A servo hangs from this cover, which also houses its gears. From the seam below (z = 0) and the case centre, the mounting screws lie at x ±5, y ±24, and the cover rests on a plate at z 0. The output shaft, 6 mm across, rises at y 10.25 in a 6 × 10 × 3 mm bearing at z 8.5 to 11.5, loaded with 244 N. A pushrod pulls the shaft's horn along the case with 98 N at z 16.7. Two gear pins end in 3.6 mm brass bushes, 2.2 mm long from z 8.25, at y −0.5 and −9.5. A 14.5 mm gear at y −0.5 reaches z 7.9. A 15.1 mm gear at y −9.5 reaches z 1, and its 5 mm pinion z 8. The 17.1 mm output gear reaches z 5.3. It carries a 3 mm pin at 5.8 mm radius, up to z 7.8 and pointing to +y at neutral, which must be stopped at ±94° against 338 N. A deck lip, 38.2 × 17.9 × 0.8 mm, enters below. Four 2 mm thread-forming screws at x ±7.5, y ±17.7 reach z 5.1. The cover must fit 60 × 23 mm and stay below z 13, under the horn. Make 30,000 yearly, for dusty outdoor use.

One piece must hold the bearing, both bushes, the stops and the mounting ears in line, so I mould it in PA6-GF30. The mould parts under the ears, and its core forms the whole gear room.

Side walls are 1.1 mm and the roof 1.2 mm. A raised hump follows the gears; the shoulders beside it stay lower. The bearing's seat is 9.98 mm, a light press from below up to a shoulder, with a lip above that covers the inner ring. The output gear's hub, 0.2 mm under the bearing, keeps it from dropping out. Bosses for the two bushes are tied to the walls by 0.8 mm ribs.

Two cored blocks stop the gear's pin in rounded cradles. Over 2.3 × 1.9 mm, 338 N is 77 MPa, where a flat face would touch along a line.

The ears are 2.4 mm thick and span 54 mm, with 4.8 mm holes slotted to the edge. A 98 N pull along the case, 16.7 mm up, puts 98 × 16.7/48 = 34 N on each ear, about 7 MPa at its root. The case screws bite 5.1 mm into 1.65 mm pilots.

The model, in CadQuery:

```python
"""Top cover. Here z = 0 is the case's floor, so the seam below the cover lies at z = 24.4."""

import math
import cadquery as cq

CASE_W, CASE_L, CASE_R = 20.2, 40.5, 1.3
Z_COVER = 24.4
DRAFT = 1
SCREW_X, SCREW_Y = 7.5, 17.7  # case screws
SCREW_D = 2
SCREW_L = 28
Z_SCREW = 1.5
SCREW_PILOT_D = 1.65
LEAD_IN = 0.3
STAGES = {1: (0.3, 9, 46), 2: (0.3, 11, 49), 3: (0.4, 10, 35), 4: (0.5, 10, 33)}
SHIFT = 0.4
TOPPING = 0.1  # modules taken off the pinions' tips, which keeps their land
CENTRES = {k: m * (pinion + wheel) / 2 for k, (m, pinion, wheel) in STAGES.items()}
Y_OUT = 10.25
Y_CENTRE = Y_OUT - CENTRES[4]
Y_IDLER = Y_CENTRE - CENTRES[3]
PIN_D = 2  # the gear pins are needle rollers to DIN 5402-3, which are never over their length
CENTRE_PIN_L = 15.8
Z_CENTRE_PIN = 19.05
END_PLAY = 0.2
EDGE = 0.1  # for small reliefs, edges and clearances
Z_OUTPUT = 23.2
SKIRT_H = 2.5
OUTPUT_B = 4
BEARING_D = 10
BEARING_B = 3
Z_UPPER_BEARING = 32.9
PLASTIC_GRIP = 0.02
STOP_R = 5.8
STOP_D = 3
STOP_ANGLE = 94
COVER_WALL = 1.1
ROOF_WALL = 1.2
EAR_SPAN, EAR_T, EAR_R = 54, 2.4, 2.1
MOUNT_X, MOUNT_Y, MOUNT_D, MOUNT_SLOT, MOUNT_SLOT_R = 5, 24, 4.8, 2.6, 0.25  # standard servo pattern, 48 x 10
RIB_W, RIB_H, RIB_END = 1.2, 2.1, 26.3
Z_HUMP, HUMP_HALF, HUMP_BACK, HUMP_R, HUMP_DRAFT = 35.8, 9.15, 19.1, 1.7, 2
HUMP_EDGE_R, COVER_EDGE_R = 0.35, 0.25
HUMP_FLANK = [(HUMP_HALF, 2), (8.35, -9), (6.2, -21)]  # (x, y) of the arc that narrows it
BEAD_FLANK = [(9, 2), (8.8, -11), (7.3, -21)]
SHOULDER = [(-21, 30.7), (-16, 30.9), (-10, 31.9), (-2, 34), (3, 35.2), (7.5, 35.6), (10.5, 35), (14, 32.9), (17, 31.5), (21, 31.4)]
BEAD = [(-21, 31.1), (-17.3, 32.5), (-11, 34.3), (-5, 35.3), (3, 35.5)]
RAMP = [(-15.35, Z_HUMP), (-17, 33.5), (-19.3, 32.3)]
NOSE = [(-19.9, 31.8), (-20.4, 30.6)]
RING_D, Z_RING, RING_STEP_D, Z_RING_STEP, RING_DISH_D, SHAFT_HOLE_D = 14.1, 36.85, 10.8, 37, 8.6, 6.3
Z_RING_DISH = 36.8
SHIELD_FRONT, SHIELD_FRONT_HALF, SHIELD_FLANK, SHIELD_R = -4.7, 5.5, (7.75, 2.5), 8.2
SHIELD_H, SHIELD_TILT = 0.33, 0.9  # it runs out behind the ring
BAR_W, BAR_LENGTHS, BAR_H, BAR_PITCH, BAR_GAP = 1.15, (5.4, 4.6, 5.8, 6.9, 5.8), 0.1, 1.8, 0.5
LABEL_W, LABEL_L, LABEL_R, LABEL_Y, LABEL_DEPTH = 14.1, 9.3, 1.2, -9.75, 0.15
COVER_BOSS_R, INSERT_BOSS_D, Z_ROOF_BOSS, ROOF_RIB_T = 2.05, 6, 32.7, 0.8
STOP_GAP, STOP_BLOCK_L, STOP_FACE, STOP_CORE_D, STOP_CORE_AT = 9.8, 4.1, 0.9, 1.5, (7.7, -3.5)  # from the output's axis
COVER_INSERT_D, COVER_INSERT_L, Z_COVER_INSERT, KNURL_GRIP = 3.6, 2.2, 32.65, 0.08
GEAR_GAP = 0.22  # between tooth tips and the case
SCREW_SPOTS = [(sx * SCREW_X, sy * SCREW_Y) for sy in (-1, 1) for sx in (-1, 1)]
OUTPUT_RIM = SKIRT_H + OUTPUT_B


def level(z):
    return cq.Workplane("XY", origin=(0, 0, z))


def polar(r, degrees):
    return (r * math.cos(math.radians(degrees)), r * math.sin(math.radians(degrees)))


def turned(points, x=0, y=Y_OUT):
    """A closed (r, z) outline revolved about the upright axis at (x, y)."""
    return cq.Workplane("XZ", origin=(x, y, 0)).polyline(points).close().revolve(360, (0, 0, 0), (0, 1, 0))


def wheel_of(stage):
    return STAGES[stage][0], STAGES[stage][2], -SHIFT


def tip_d(m, teeth, shift):
    return m * (teeth + 2 + 2 * shift - (2 * TOPPING if shift > 0 else 0))


def corner_blocks(r):
    """Four blocks that fill the case's corners, rounded by r about the screws."""
    reach = 3
    return (
        cq.Sketch()
        .rarray(2 * SCREW_X + reach, 2 * SCREW_Y + reach, 2, 2)
        .rect(2 * r + reach, 2 * r + reach)
        .reset()
        .vertices()
        .fillet(r)
    )


def flanked_plan(flank, back, grow, corner=0.0):
    """Plan of the hump or the bead: straight toward +y, narrowing along an arc toward -y."""
    half, y = flank[0]
    plan = cq.Workplane("XY").moveTo(*flank[2]).threePointArc(flank[1], flank[0])
    if corner:
        plan = (
            plan.lineTo(half, back - corner)
            .tangentArcPoint((-corner, corner))
            .lineTo(corner - half, back)
            .tangentArcPoint((-corner, -corner))
        )
    else:
        plan = plan.lineTo(half, back).lineTo(-half, back)
    left = [(-px, py) for px, py in flank]
    plan = plan.lineTo(-half, y).threePointArc(left[1], left[2]).close().offset2D(grow, "intersection")
    return cq.Sketch().face(plan.val())


def below_curve(points, drop=0.0):
    """All that lies under a curve in the side view."""
    top, foot = [(y, z - drop) for y, z in points], Z_COVER - 1
    return (
        cq.Workplane("YZ")
        .moveTo(*top[0])
        .spline(top[1:], includeCurrent=True)
        .lineTo(top[-1][0], foot)
        .lineTo(top[0][0], foot)
        .close()
        .extrude(CASE_W, both=True)
    )


def hump_side(wall=0.0):
    """Side view of the hump: flat top, hollow ramp, round nose."""
    ramp, nose = ([(y + 0.7 * wall, z - wall) for y, z in points] for points in (RAMP, NOSE))
    foot = Z_COVER - 1
    return (
        cq.Workplane("YZ")
        .moveTo(*ramp[0])
        .threePointArc(ramp[1], ramp[2])
        .threePointArc(nose[0], nose[1])
        .lineTo(nose[-1][0], foot)
        .lineTo(CASE_L, foot)
        .lineTo(CASE_L, ramp[0][1])
        .close()
        .extrude(CASE_W, both=True)
    )


def tier(plan, side, draft, edge_r=0.0, rounded_from=-CASE_L, rounded_to=CASE_W):
    """One tier of the top cover: a drafted plan under a side view, its upper edges rounded from that y on and up to that x."""
    block = level(Z_COVER).placeSketch(plan).extrude(Z_RING - Z_COVER, taper=draft).intersect(side)
    if edge_r:
        block = (
            block.faces(">Z")
            .edges()
            .filter(lambda e: e.Center().y > rounded_from and e.Center().x < rounded_to)
            .fillet(edge_r)
        )
    return block


def rounded_plan(w, l, r):
    return cq.Sketch().rect(w, l).vertices().fillet(r)


def ear_plate():
    """Both ears as one plate with four slotted holes."""
    holes = level(Z_COVER).rarray(2 * MOUNT_X, 2 * MOUNT_Y, 2, 2).circle(MOUNT_D / 2).extrude(EAR_T)
    slots = level(Z_COVER).rarray(2 * MOUNT_X, EAR_SPAN, 2, 2).rect(MOUNT_SLOT, EAR_SPAN - 2 * MOUNT_Y).extrude(EAR_T)
    return (
        level(Z_COVER)
        .placeSketch(rounded_plan(CASE_W, EAR_SPAN, EAR_R))
        .extrude(EAR_T, taper=DRAFT)
        .cut(holes.union(slots))
        .edges()
        .filter(lambda e: abs(e.Length() - EAR_T) < 0.01 and abs(abs(abs(e.Center().x) - MOUNT_X) - MOUNT_SLOT / 2) < 0.01)
        .fillet(MOUNT_SLOT_R)
    )


def cover_skin():
    """The outside of the top cover."""
    flare = (Z_HUMP - Z_COVER) * math.tan(math.radians(HUMP_DRAFT))
    case = rounded_plan(CASE_W, CASE_L, CASE_R)
    shield = cq.Plane((0, SHIELD_FRONT, Z_HUMP + SHIELD_H), (1, 0, 0), (0, *polar(1, 90 - SHIELD_TILT)))

    # hump, beads and shoulders
    skin = tier(flanked_plan(HUMP_FLANK, HUMP_BACK, flare, HUMP_R), hump_side(), HUMP_DRAFT, HUMP_EDGE_R, RAMP[0][0] + EDGE)
    bead = flanked_plan(BEAD_FLANK, BEAD_FLANK[0][1] + 0.5, flare)
    skin = skin.union(tier(bead, below_curve(BEAD), HUMP_DRAFT, COVER_EDGE_R, rounded_to=BEAD_FLANK[-1][0]))
    skin = skin.intersect(level(Z_COVER).placeSketch(case).extrude(Z_RING - Z_COVER, taper=DRAFT))
    skin = skin.union(tier(case, below_curve(SHOULDER), DRAFT, COVER_EDGE_R))

    # ears and their ribs
    root = CASE_L / 2 - LEAD_IN
    rib = (
        cq.Workplane("YZ")
        .polyline([(root, Z_COVER + EAR_T), (RIB_END, Z_COVER + EAR_T), (root, Z_COVER + EAR_T + RIB_H)])
        .close()
        .extrude(RIB_W / 2, both=True)
    )
    skin = skin.union(ear_plate()).union(rib).union(rib.mirror("XZ"))

    # shield and its bars
    behind = Y_OUT - SHIELD_FRONT
    flank_x, flank_y = SHIELD_FLANK[0], SHIELD_FLANK[1] - SHIELD_FRONT
    plate = (
        cq.Workplane(shield)
        .moveTo(SHIELD_FRONT_HALF, 0)
        .threePointArc((flank_x, flank_y), (SHIELD_R, behind))
        .threePointArc((0, behind + SHIELD_R), (-SHIELD_R, behind))
        .threePointArc((-flank_x, flank_y), (-SHIELD_FRONT_HALF, 0))
        .close()
        .extrude(-2 * SHIELD_H)
    )
    bars = cq.Workplane(shield)
    for k, length in enumerate(BAR_LENGTHS, -(len(BAR_LENGTHS) // 2)):
        bars = bars.moveTo(k * BAR_PITCH, BAR_GAP + length / 2).rect(BAR_W, length)
    skin = skin.union(plate).union(bars.extrude(BAR_H))

    # label recess
    label = level(Z_HUMP).center(0, LABEL_Y).placeSketch(rounded_plan(LABEL_W, LABEL_L, LABEL_R)).extrude(-LABEL_DEPTH)
    skin = skin.cut(label)

    # ring boss
    ring = turned([(0, Z_HUMP), (RING_D / 2, Z_HUMP), (RING_D / 2 - 0.03, Z_RING - EDGE), (RING_D / 2 - 0.13, Z_RING), (RING_STEP_D / 2, Z_RING),
                   (RING_STEP_D / 2, Z_RING_STEP), (RING_DISH_D / 2, Z_RING_STEP), (RING_DISH_D / 2, Z_RING_DISH), (0, Z_RING_DISH)])
    return skin.union(ring)


def cover_room():
    """The room for the gears under the top cover."""
    flare = (Z_HUMP - Z_COVER) * math.tan(math.radians(HUMP_DRAFT))
    inside = rounded_plan(CASE_W - 2 * COVER_WALL, CASE_L - 2 * COVER_WALL, CASE_R)
    stop_foot = Z_OUTPUT + OUTPUT_RIM + 2 * END_PLAY

    room = tier(flanked_plan(HUMP_FLANK, HUMP_BACK, flare - ROOF_WALL, HUMP_R), hump_side(ROOF_WALL), HUMP_DRAFT)
    room = room.intersect(level(Z_COVER).placeSketch(inside).extrude(Z_RING - Z_COVER, taper=0.6))
    room = room.union(tier(inside, below_curve(SHOULDER, ROOF_WALL), 0.6))

    # screw bosses, bearing boss, insert bosses and their ribs stay as plastic
    room = room.cut(level(Z_HUMP).placeSketch(corner_blocks(COVER_BOSS_R + 0.12)).extrude(Z_COVER - Z_HUMP, taper=0.6))
    drop = Z_ROOF_BOSS - Z_HUMP
    room = room.cut(level(Z_HUMP).center(0, Y_OUT).circle(BEARING_D / 2 + ROOF_WALL).extrude(drop, taper=DRAFT))
    for y in (Y_CENTRE, Y_IDLER):
        room = room.cut(level(Z_HUMP).center(0, y).circle(INSERT_BOSS_D / 2).extrude(drop, taper=DRAFT))
        room = room.cut(level(Z_HUMP).center(0, y).rect(CASE_W, ROOF_RIB_T).extrude(drop, taper=DRAFT))
    room = room.cut(level(Z_HUMP).center(0, (Y_OUT + Y_IDLER) / 2).rect(ROOF_RIB_T, Y_OUT - Y_IDLER).extrude(drop, taper=DRAFT))

    # the output gear's own room
    output_wheel = tip_d(*wheel_of(4)) / 2 + GEAR_GAP
    room = room.union(turned([(0, Z_COVER), (output_wheel + 0.04, Z_COVER), (output_wheel - 0.03, stop_foot), (0, stop_foot)]))

    # two cored stop blocks, each with a cradle for the stop pin
    stops = (
        cq.Sketch()
        .push([(0, -STOP_FACE - STOP_BLOCK_L / 2)])
        .rect(CASE_W, STOP_BLOCK_L)
        .rect(STOP_GAP, STOP_BLOCK_L, mode="s")
        .reset()
        .push([polar(STOP_R, 90 - STOP_ANGLE), polar(STOP_R, 90 + STOP_ANGLE)])
        .circle(STOP_D / 2, mode="s")
        .reset()
        .push([STOP_CORE_AT, (-STOP_CORE_AT[0], STOP_CORE_AT[1])])
        .circle(STOP_CORE_D / 2, mode="s")
        .reset()
    )
    return room.cut(level(stop_foot).center(0, Y_OUT).placeSketch(stops).extrude(Z_HUMP - stop_foot))


seat, top = (BEARING_D - PLASTIC_GRIP) / 2, Z_UPPER_BEARING + BEARING_B
cover = cover_skin().cut(cover_room())

# bearing seat, its relief and the shaft's hole
bore = turned([(0, Z_ROOF_BOSS), (seat + LEAD_IN, Z_ROOF_BOSS), (seat, Z_ROOF_BOSS + LEAD_IN), (seat, top), (seat - 1, top),
               (seat - 1, top + EDGE), (SHAFT_HOLE_D / 2, top + EDGE), (SHAFT_HOLE_D / 2, Z_RING), (0, Z_RING)])
cover = cover.cut(bore)

# insert pockets and screw pilots
cover = cover.cut(
    level(Z_COVER_INSERT).pushPoints([(0, Y_CENTRE), (0, Y_IDLER)]).circle((COVER_INSERT_D - KNURL_GRIP) / 2).extrude(COVER_INSERT_L)
)
cover = cover.cut(
    level(Z_CENTRE_PIN + CENTRE_PIN_L + END_PLAY).center(0, Y_CENTRE).circle(PIN_D / 2 + 2 * EDGE).extrude(-COVER_INSERT_L)
)
z_pilot = Z_SCREW + SCREW_L + 0.5
for x, y in SCREW_SPOTS:
    pilot = turned([(0, Z_COVER), (SCREW_D / 2, Z_COVER), (SCREW_PILOT_D / 2, Z_COVER + LEAD_IN), (SCREW_PILOT_D / 2, z_pilot), (0, z_pilot)], x, y)
    cover = cover.cut(pilot)

result = cover
```
